A desk's end frame needs a bar across its top, joining two 20 mm square steel legs whose outer faces are 495 mm apart. Measured from the rear face, M6 bolts for the desk's long rails pass sideways through the corners at 10 and 485 mm, 10 mm below the frame's top, and those rails may settle only 0.3 mm. Two more sideways M6 bolts, at 410 and 445 mm, hold a headphone hook, and the desktop lies on the bar and is held from below by M6 bolts at 100 and 395 mm. Up to 300 N may stand anywhere along it. The desk is for dry rooms, and the yearly need is 30,000.

With 300 N at mid-span and 475 mm between leg centres, the moment is 300 x 475 / 4 = 35.6 N m. Tube of 20 x 20 x 1.2 mm in S235 takes that at 70 MPa, and it matches the width of the legs.

Both ends are mitred at 45 degrees, with the long side up. The welded corners then close the tube ends and leave a flat 495 mm seat for the desktop.

The corner holes fall on the mitres, half in the bar and half in each leg, so they are drilled after welding. They and the hook's holes are 6.6 mm; in the corners this holds the settling to 0.3 mm. The two upright holes are 8 mm, so that the bolts can find the desktop's threads. They stand well away from mid-span, where the bending is greatest. The frame is powder coated after welding.

The part in FreeCAD (millimetres):

```python
"""End top bar."""

import FreeCAD as App
import Part
from FreeCAD import Vector

OVERHANG = 2.5
MAIN_D = 500
TUBE, HOLE = 20, 8
WALL = 1.2
TUBE_R = 2
HALF, BORE = TUBE / 2, TUBE - 2 * WALL
M6_CLEAR = 6.6
END_D = MAIN_D - 2 * OVERHANG
END_DEPTHS = (HALF, END_D - HALF)
END_BOLT_DEPTHS = (100, END_D - 100)
HOOK_DEPTH = 427.5
HOOK_W = 35
HOOK_DEPTHS = (HOOK_DEPTH - HOOK_W / 2, HOOK_DEPTH + HOOK_W / 2)
END_BAR_HOLES = (*END_DEPTHS, *HOOK_DEPTHS)


def bar(size, radius):
    box = Part.makeBox(END_D, size, size, Vector(0, -size / 2, -size / 2))
    edges = [e for e in box.Edges if abs(e.tangentAt(e.FirstParameter).x) > 0.9]
    return box.makeFillet(radius, edges)


def holes(axis, stations, diameter):
    return [
        Part.makeCylinder(diameter / 2, 2 * TUBE, Vector(x, 0, 0) - axis * TUBE, axis)
        for x in stations
    ]


profile = Part.makePolygon([
    Vector(TUBE, -TUBE, -HALF),
    Vector(END_D - TUBE, -TUBE, -HALF),
    Vector(END_D, -TUBE, HALF),
    Vector(0, -TUBE, HALF),
    Vector(TUBE, -TUBE, -HALF),
])
mitres = Part.Face(profile).extrude(Vector(0, 2 * TUBE, 0))

result = (
    bar(TUBE, TUBE_R)
    .cut(bar(BORE, TUBE_R - WALL))
    .common(mitres)
    .cut(holes(Vector(0, 1, 0), END_BAR_HOLES, M6_CLEAR))
    .cut(holes(Vector(0, 0, 1), END_BOLT_DEPTHS, HOLE))
    .removeSplitter()
)
Part.show(result)
```
